This part holds the two ball bearings of a robot's drive wheel, so that the gearhead carries no wheel load. Two per robot, 200 a year.

All distances run outward along the axle from the outer face of a 5 mm carriage plate. The plate has a 42.3 mm hole and four M4 threads on a 54 mm circle. Behind the plate sits the gearhead, whose 34 mm boss enters the hole by 3 mm. The housing must be centred on that boss.

The bearings are type 6001 (12 x 28 x 8 mm), at 38 to 46 mm and 62 to 70 mm, with a spacer between their inner rings. The axle's inner end is 17 mm in diameter. The tread's middle is at 54 mm. The wheel hub turns round the housing with a 44 mm bore, closed at 74 mm. Near the plate, keep within 80 mm diameter.

The worst wheel load is 590 N, on a bad bump.

Bearing seats and pilot must share one axis, which makes this a turned part. Spigot, pilot, seat and groove are cut in one chucking. 6061-T6 aluminium is light and strong enough.

A 42 mm spigot reaches 4.7 mm into the plate, and its 34.03 mm recess fits over the gearhead's boss. The plate's hole therefore does not set the alignment. A 64 mm flange, 5.5 mm thick, takes the four M4 screws.

The barrel is 38 mm outside, 3 mm clear of the turning hub all round, and ends at 72 mm, 2 mm short of the hub's floor. The bearings go in from the plate side against a 2 mm lip and are kept by a circlip. Ahead of them a 30 mm bore clears the axle.

At the flange the load gives 590 N x 48.5 mm over 3,290 mm³, about 9 MPa.

The part in CadQuery (millimetres):

```python
"""Bearing housing. Its spigot reaches through the carriage to centre on the gearhead's boss; two 6001 bearings sit between a lip and a circlip."""

import math
import cadquery as cq

GEAR_BOSS = 34
BEARING_D = 28
BEARING_W = 8
BEARING_SPACER = 16
BEARING_STACK = 2 * BEARING_W + BEARING_SPACER
HOUSING_L = 72
HOUSING_D = 38
HOUSING_FLANGE_D = 64
HOUSING_FLANGE = 5.5
HOUSING_PCD = 54
HOUSING_SPIGOT_D, HOUSING_SPIGOT, HOUSING_PILOT, HOUSING_BORE = 42, 4.7, 3.5, 30
HOUSING_LIP, HOUSING_LIP_D, HOUSING_RELIEF, SEAT_GRIP = 2, 24, 32, 0.01
SEAT_Z = HOUSING_L - HOUSING_LIP - BEARING_STACK
CIRCLIP_GROOVE_W = 1.3
CIRCLIP_GROOVE_D = 29.4
LEAD_IN = 0.5
CLEAR = {3: 3.4, 3.5: 4, 4: 4.5, 5: 5.5, 6: 6.6}  # clearance holes
SIDES = (1, -1)


def grid(pitch, x=0, y=0):
    return [(x + i * pitch[0] / 2, y + j * pitch[1] / 2) for i in SIDES for j in SIDES]


HOUSING_BOLT_XY = grid([HOUSING_PCD / math.sqrt(2)] * 2)


def bore(places, d, depth=24):
    """Round holes along z, centred on places; here those for the flange's screws."""
    return cq.Workplane("XY").pushPoints(places).circle(d / 2).extrude(depth / 2, both=True)


def turned(*outline):
    """A solid of revolution about z; the outline is (diameter, z)."""
    return (
        cq.Workplane("XZ")
        .polyline([(d / 2, z) for d, z in outline])
        .close()
        .revolve(360, (0, 0), (0, 1))
    )


SEAT_D, PILOT_D = BEARING_D - SEAT_GRIP, GEAR_BOSS + 0.03
HOUSING_OUTSIDE = [(HOUSING_D - 2, HOUSING_L), (HOUSING_D, HOUSING_L - 1), (HOUSING_D, HOUSING_FLANGE), (HOUSING_FLANGE_D, HOUSING_FLANGE), (HOUSING_FLANGE_D, 0)]
HOUSING_SPIGOT_LINE = [(HOUSING_SPIGOT_D - 2 * LEAD_IN, -HOUSING_SPIGOT), (HOUSING_SPIGOT_D, LEAD_IN - HOUSING_SPIGOT), (HOUSING_SPIGOT_D, 0)]
HOUSING_INSIDE = [(PILOT_D + 2 * LEAD_IN, -HOUSING_SPIGOT), (PILOT_D, LEAD_IN - HOUSING_SPIGOT), (PILOT_D, HOUSING_PILOT - HOUSING_SPIGOT),
                  (HOUSING_BORE, HOUSING_PILOT - HOUSING_SPIGOT), (HOUSING_BORE, HOUSING_RELIEF), (SEAT_D, HOUSING_RELIEF + 2), (SEAT_D, HOUSING_L - HOUSING_LIP),
                  (HOUSING_LIP_D, HOUSING_L - HOUSING_LIP), (HOUSING_LIP_D, HOUSING_L)]

circlip_groove = (
    cq.Workplane("XY", origin=(0, 0, SEAT_Z))
    .circle(CIRCLIP_GROOVE_D / 2)
    .extrude(-CIRCLIP_GROOVE_W)
)

housing = (
    turned(*HOUSING_OUTSIDE, *HOUSING_SPIGOT_LINE[::-1], *HOUSING_INSIDE)
    .cut(circlip_groove)
    .cut(bore(HOUSING_BOLT_XY, CLEAR[4]))
)

result = housing
```
